- This part encloses a motor's encoder and carries the holding brake behind it.
- Datum: brake face, z = 0; joint to the motor's rear cap at z = 14.
- Rear cap: 77.97 mm ring, 1.5 high; four M3 threads at (-24.5, -37.8) and quarter turns; 2.5 mm pin at (-19.6, -39.5), standing out 3.5.
- Inside: 70 mm board with parts down to z = 6.1; a 41 mm disc at z = 7.3 on a 25 mm hub that reaches z = 1.3.
- Shaft: 13 mm, 1,000 rpm. Brake dust must not pass along it.
- Brake: 78 mm plate, 3.8 thick, 36 mm bore; three M4 screws at radius 33.5, at 90, 210 and 330 degrees, reaching z = 6.5. Torque up to 5.7 N m.
- Two 6 mm cables leave toward -y at x = ±3, centred on z = 14, under a clamp 22.6 wide with M2.5 screws at (±8.7, -48.5).
- Motor's mounting screws: four M6 cap screws at (±34.8, ±34.8); their 10 mm heads must pass this part's corners.
- About 100 C; 20,000 a year.

Only 14 mm lie between the brake and the rear cap, so the floor does several jobs. It is 4 mm thick, and a 35.75 mm pilot stands 3 mm out of it to centre the brake plate. The disc's hub sinks into a 27 mm recess that runs down to z = 0.8, and a bought 13 x 19 x 3 lip seal sits below it, inside the pilot. The seal keeps lining dust out of the encoder.

Die-cast A380 gives this stepped shape at 20,000 a year; the register, pilot and seal seat are turned.

Three bosses rise to z = 7.5, so the brake's M4 screws get 6.5 mm of thread where the floor alone would give 4.

The cable boss reaches y = -52 and holds the lower half of both cable grooves. A rib in each bites 0.5 mm into the jacket. A well behind them, 12.4 mm wide, gives the cores room to spread.

The model, in CadQuery:

```python
"""Encoder housing."""

from math import cos, hypot, radians, sin, tan
import cadquery as cq

BODY, FLUTE, FLUTE_R, EDGE_R = 85.5, 13.25, 5, 3  # the flutes pass the head of an ISO 4762 M6
TIE_AT = (25, -38.5)
HOUSING_H = 14
M3_CLEAR = 3.4
LEAD_IN, EDGE = 0.4, 0.3
STOCK, OUTER_DRAFT, INNER_DRAFT, CAST_R = 0.5, 1, 2, 1
HOUSING_FLOOR = 4
DOWEL_AT = (-19.6, -39.5)
DOWEL_CLEAR, DOWEL_HOLE_H = 2.6, 5.2
REGISTER_D = 78
REGISTER_DEPTH = 2.5
HOUSING_SCREW_AT, COUNTERBORE_D, COUNTERBORE_H = (-24.5, -37.8), 6.5, 5
HUB_RECESS_D, BRAKE_PILOT_D, BRAKE_PILOT_H, PLATE_PLAY = 27, 36, 3, 0.25
SEAL_D = 19
SEAL_H = 3
SEAL_SHOULDER_D, SEAL_SHOULDER_T = 16, 0.8
BRAKE_BOSS_D, BRAKE_BOSS_H = 9, 7.5
RELIEF_D = 5
RELIEF_H = 10
BOSS_W, BOSS_Y, BOSS_R = 22.6, -52, 1
WELL_W, WELL_Y, WELL_END_Y, WELL_H = 12.4, -45, -28.2, 8
CABLE_D = 6
CABLE_X = 3
GRIP_W, GRIP_H, GRIP_Y = 1.5, 0.5, -49.8  # a rib in boss and clamp bites each jacket all round
CLAMP_BACK_Y = -42.7
CLAMP_SCREW_X, CLAMP_SCREW_Y = 8.7, -48.5
CLAMP_THREAD_H, CLAMP_DRILL_H = 8, 10
COIL_BODY_H = 22.7
BRAKE_GAP = 0.2
ARMATURE_T = 4.8
PLATE_T = 3.8
CARRIER_T = 1.5
LINING_T = 1.5
BRAKE_RADIUS = 33.5
FIXING_ANGLE = 90
ARMATURE_Z = COIL_BODY_H + BRAKE_GAP
DISC_Z = ARMATURE_Z + ARMATURE_T
PLATE_Z = DISC_Z + CARRIER_T + 2 * LINING_T
HOUSING_Z = PLATE_Z + PLATE_T
SEAL_Z = HOUSING_Z - BRAKE_PILOT_H + SEAL_SHOULDER_T


def turned(point, angle):
    c, s = cos(radians(angle)), sin(radians(angle))
    return (point[0] * c - point[1] * s, point[0] * s + point[1] * c, *point[2:])


def polar(radius, angle):
    return turned((radius, 0), angle)


def around(points, count):
    return [turned(p, k * 360 / count) for k in range(count) for p in points]


def lean(height, angle):
    return height * tan(radians(angle))


TIE_HOLES = around([TIE_AT], 4)
HOUSING_HOLES = around([HOUSING_SCREW_AT], 4)
CLAMP_HOLES = [(side * CLAMP_SCREW_X, CLAMP_SCREW_Y) for side in (-1, 1)]
FIXING_HOLES = around([polar(BRAKE_RADIUS, FIXING_ANGLE)], 3)


def body_corners(inset):
    """The square with fluted corners and the cable boss at -y, every wall drawn in by inset."""
    half = BODY / 2 - inset
    wall, corners = half - FLUTE, []
    for k in range(4):
        side = [(half, -wall, EDGE_R - inset)]
        if k == 3:
            end, edge = -BOSS_Y - inset, BOSS_W / 2 - inset
            side += [(half, -edge, BOSS_R + inset), (end, -edge, BOSS_R - inset)]
            side += [(end, edge, BOSS_R - inset), (half, edge, BOSS_R + inset)]
        side += [(half, wall, EDGE_R - inset), (wall, wall, FLUTE_R + inset)]
        corners += [turned(p, 90 * k) for p in side]
    return corners


def well_corners(inset):
    x, y0, y1, radius = WELL_W / 2 - inset, WELL_Y + inset, WELL_END_Y - inset, 2 * CAST_R - inset
    return [(-x, y0, radius), (x, y0, radius), (x, y1, radius), (-x, y1, radius)]


def outline(corners, z):
    """A closed wire through (x, y, radius) corners."""
    face = cq.Face.makeFromWires(cq.Wire.makePolygon([cq.Vector(x, y, z) for x, y, _ in corners], close=True))
    for radius in sorted({c[2] for c in corners}):
        spots = [c for c in corners if c[2] == radius]
        face = face.fillet2D(
            radius, [v for v in face.Vertices() if any(hypot(v.X - x, v.Y - y) < 0.001 for x, y, _ in spots)]
        )
    return face.outerWire()


def drafted(corners, top, z0, z1, angle):
    """A section drawn from z0 to z1, true to size at top and narrowing below it."""
    wires = [outline(corners(lean(top - z, angle)), z) for z in (z1, z0)]
    return cq.Workplane(obj=cq.Solid.makeLoft(wires, True))


def drafted_disc(diameter, z, height):
    """A disc drawn up (or down) by height, narrowing by the inner draft."""
    length = abs(height)
    end = diameter / 2 - lean(length, INNER_DRAFT)
    return cq.Workplane(
        obj=cq.Solid.makeCone(diameter / 2, end, length, cq.Vector(0, 0, z), cq.Vector(0, 0, height / length))
    )


def at(points, tool):
    return cq.Workplane("XY").pushPoints(points).eachpoint(lambda loc: tool.val().moved(loc))


def lathed(corners):
    """A section of (radius, height) corners, turned about z."""
    return cq.Workplane("XZ").polyline(corners).close().revolve(360, (0, 0, 0), (0, 1, 0))


def dowel_hole(diameter, face):
    """A blind hole with a broken mouth."""
    radius, floor = diameter / 2, face - DOWEL_HOLE_H
    return lathed(
        [(0, face), (radius + EDGE, face), (radius, face - EDGE), (radius, floor), (0, floor - lean(radius, 31))]
    ).translate((*DOWEL_AT, 0))


def cable_way(z):
    """The two cables side by side, where boss and clamp meet."""
    rib = (
        cq.Workplane("XZ", origin=(0, GRIP_Y, z))
        .rect(BOSS_W, BOSS_W)
        .pushPoints([(-CABLE_X, 0), (CABLE_X, 0)])
        .circle(CABLE_D / 2 - GRIP_H)
        .extrude(GRIP_W)
    )
    return (
        cq.Workplane("XZ", origin=(0, CLAMP_BACK_Y + 1, z))
        .slot2D(2 * CABLE_X + CABLE_D, CABLE_D)
        .extrude(CLAMP_BACK_Y - BOSS_Y + 2)
        .cut(rib)
    )


def housing_room():
    """The room inside, less the bosses for the brake's screws."""
    top = HOUSING_H + STOCK
    tip = BRAKE_BOSS_D / 2
    foot = tip + lean(BRAKE_BOSS_H, INNER_DRAFT)
    boss = (
        cq.Workplane("YZ", origin=(BRAKE_RADIUS, 0, 0))
        .polyline([(-foot, 0), (foot, 0), (tip, BRAKE_BOSS_H), (-tip, BRAKE_BOSS_H)])
        .close()
        .extrude(BRAKE_BOSS_D)
        .polyline([(0, 0), (foot, 0), (tip, BRAKE_BOSS_H), (0, BRAKE_BOSS_H)])
        .close()
        .revolve(180, (0, 0, 0), (0, 1, 0))
    )
    room = drafted_disc(REGISTER_D - 2 * STOCK, top, HOUSING_FLOOR - top)
    for k in range(3):
        room = room.cut(boss.rotate((0, 0, 0), (0, 0, 1), FIXING_ANGLE + 120 * k))
    low = cq.selectors.BoxSelector((-BODY, -BODY, 0), (BODY, BODY, BRAKE_BOSS_H + 0.1))
    return room.edges(low).fillet(0.8)


def register_profile():
    seat, floor = REGISTER_D / 2, HOUSING_H - REGISTER_DEPTH
    return [(seat + LEAD_IN, HOUSING_H), (seat, HOUSING_H - LEAD_IN), (seat, floor)]


def seal_seat_profile():
    seat, floor = SEAL_D / 2, SEAL_Z - HOUSING_Z
    mouth = floor + SEAL_H
    return [
        (seat + LEAD_IN, mouth),
        (seat, mouth - LEAD_IN),
        (seat, floor),
        (SEAL_SHOULDER_D / 2, floor),
        (SEAL_SHOULDER_D / 2, -BRAKE_PILOT_H - 1),
    ]


top, mouth = HOUSING_H + STOCK, SEAL_Z + SEAL_H - HOUSING_Z
register, seat = register_profile(), seal_seat_profile()

pilot = (
    cq.Workplane("XY")
    .circle((BRAKE_PILOT_D - PLATE_PLAY) / 2)
    .extrude(-BRAKE_PILOT_H)
    .faces("<Z")
    .edges()
    .chamfer(LEAD_IN)
)
# Room for the code disc's hub
hub_recess = drafted_disc(HUB_RECESS_D, HOUSING_FLOOR, mouth - HOUSING_FLOOR).faces("<Z").edges().fillet(STOCK)
well = drafted(well_corners, top, HOUSING_H - WELL_H, top, INNER_DRAFT).faces("<Z").edges().fillet(CAST_R)
relief = drafted_disc(RELIEF_D, top, -RELIEF_H - STOCK).faces("<Z").edges().fillet(CAST_R)
counterbore = drafted_disc(COUNTERBORE_D, -STOCK, COUNTERBORE_H + STOCK)

housing = (
    drafted(body_corners, top, 0, HOUSING_H, OUTER_DRAFT)
    .union(pilot)
    .cut(housing_room())
    .cut(hub_recess)
    .cut(well)
    .cut(cable_way(HOUSING_H))
    .cut(at(TIE_HOLES, relief))
    .cut(at(HOUSING_HOLES, counterbore))
    .cut(lathed([(0, HOUSING_H), *register, (0, register[-1][1])]))
    .cut(lathed([(0, seat[0][1]), *seat, (0, seat[-1][1])]))
    .cut(dowel_hole(DOWEL_CLEAR, HOUSING_H))
)
housing = (
    housing.copyWorkplane(cq.Workplane("XY", origin=(0, 0, HOUSING_H)))
    .pushPoints(HOUSING_HOLES)
    .hole(M3_CLEAR)
    .pushPoints(FIXING_HOLES)
    .hole(4)
    .pushPoints(CLAMP_HOLES)
    .hole(2.5, CLAMP_THREAD_H)
    .pushPoints(CLAMP_HOLES)
    .hole(2.05, CLAMP_DRILL_H)
)

result = housing
```
